A belt conveyor is tensioned by moving a pulley whose fixed axle hangs between two side plates. One of these parts holds each end of the axle; 600 a year.

Measure from the axle's line at the plate's inner face. The axle's end is 15.95 mm in diameter and 19.5 mm long. It starts 25.5 mm inside the plate and must not turn or creep out. The plate is 5 mm thick and has a horizontal slot 8 mm high and 190 mm long, centred 17 mm below the axle. An M10 tensioning screw runs parallel to the slot, also 17 mm below the axle and 13.5 mm inside the plate; it turns but doesn't travel.

The part must travel 150 mm, stopped by the slot's ends. The belt pulls each end with up to 1.3 kN along the slot. Keep within 35 mm below the axle. Above it the plate folds inward over the part: the fold's underside is 18 mm above the axle, and its inside radius is 5 mm. Dry, dusty air.

Belt pull and screw lie 17 mm apart, so the block wants to tip with 1.3 kN × 17 mm = 22 N m. A tongue in the plate's slot takes this. It is 40 mm long, which gives the couple a good base, and with the 190 mm slot it sets the 150 mm travel. At 7.6 mm high it has 0.2 mm of play on each side.

Body and tongue are milled from one piece of sawn S235 bar, 40 mm long and 40 mm high, then zinc plated. The body stays 0.2 mm off the plate so that it slides.

A 16 mm bore, 20 mm deep with a countersunk mouth, takes the axle, and an M6 set screw from the end face locks it. The M10 thread runs through the whole 40 mm, level with the tongue, with 4 mm of steel between it and the axle's bore.

The part in FreeCAD (millimetres):

```python
"""Take-up block."""

import FreeCAD as App
import Part
from FreeCAD import Vector

X, Y = Vector(1, 0, 0), Vector(0, 1, 0)
FRAME_W = 460
RAIL_W = 25
RAIL_Y = FRAME_W / 2 - RAIL_W
SLOT_Y = RAIL_Y + RAIL_W / 2
SHOULDER_R = 0.8
SLIDE_PLAY = 0.2
PLATE_T, PLATE_OUT = 5, 236
PLATE_IN = PLATE_OUT - PLATE_T
BLOCK_L, BLOCK_W, BLOCK_LOW, BLOCK_HIGH, TONGUE_H, TONGUE_T, STUB_D = 40, 25, 27, 13, 8, 4.5, 16
STUB_BORE_L = 20
SCREW_D = 10
SCREW_DZ = -17
SCREW_DY = PLATE_IN - SLOT_Y


def tongue():
    r = TONGUE_H / 2 - SLIDE_PLAY
    x = BLOCK_L / 2 - r
    low, high = SCREW_DZ - r, SCREW_DZ + r
    y = -SLIDE_PLAY
    edges = [
        Part.LineSegment(Vector(-x, y, low), Vector(x, y, low)).toShape(),
        Part.Arc(Vector(x, y, low), Vector(BLOCK_L / 2, y, SCREW_DZ), Vector(x, y, high)).toShape(),
        Part.LineSegment(Vector(x, y, high), Vector(-x, y, high)).toShape(),
        Part.Arc(Vector(-x, y, high), Vector(-BLOCK_L / 2, y, SCREW_DZ), Vector(-x, y, low)).toShape(),
    ]
    return Part.Face(Part.Wire(edges)).extrude(Vector(0, TONGUE_T + SLIDE_PLAY, 0))


def make_take_up_block():
    """Its origin is the axle's line on the side plate's inner face; its tongue, level with the screw, reaches along +y into the plate's slot."""
    part = Part.makeBox(BLOCK_L, BLOCK_W - SLIDE_PLAY, BLOCK_LOW + BLOCK_HIGH,
                        Vector(-BLOCK_L / 2, -BLOCK_W, -BLOCK_LOW))
    part = part.fuse(tongue())
    mouth = Vector(0, -BLOCK_W, 0)
    part = part.cut(Part.makeCylinder(STUB_D / 2, STUB_BORE_L, mouth, Y))
    part = part.cut(Part.makeCone(STUB_D / 2 + SHOULDER_R, STUB_D / 2, SHOULDER_R, mouth, Y))
    part = part.cut(Part.makeCylinder(SCREW_D / 2, BLOCK_L, Vector(-BLOCK_L / 2, -SCREW_DY, SCREW_DZ), X))
    part = part.cut(Part.makeCylinder(6 / 2, BLOCK_L / 2, Vector(0, -SCREW_DY, 0), X))
    return part


result = make_take_up_block()
Part.show(result)
```
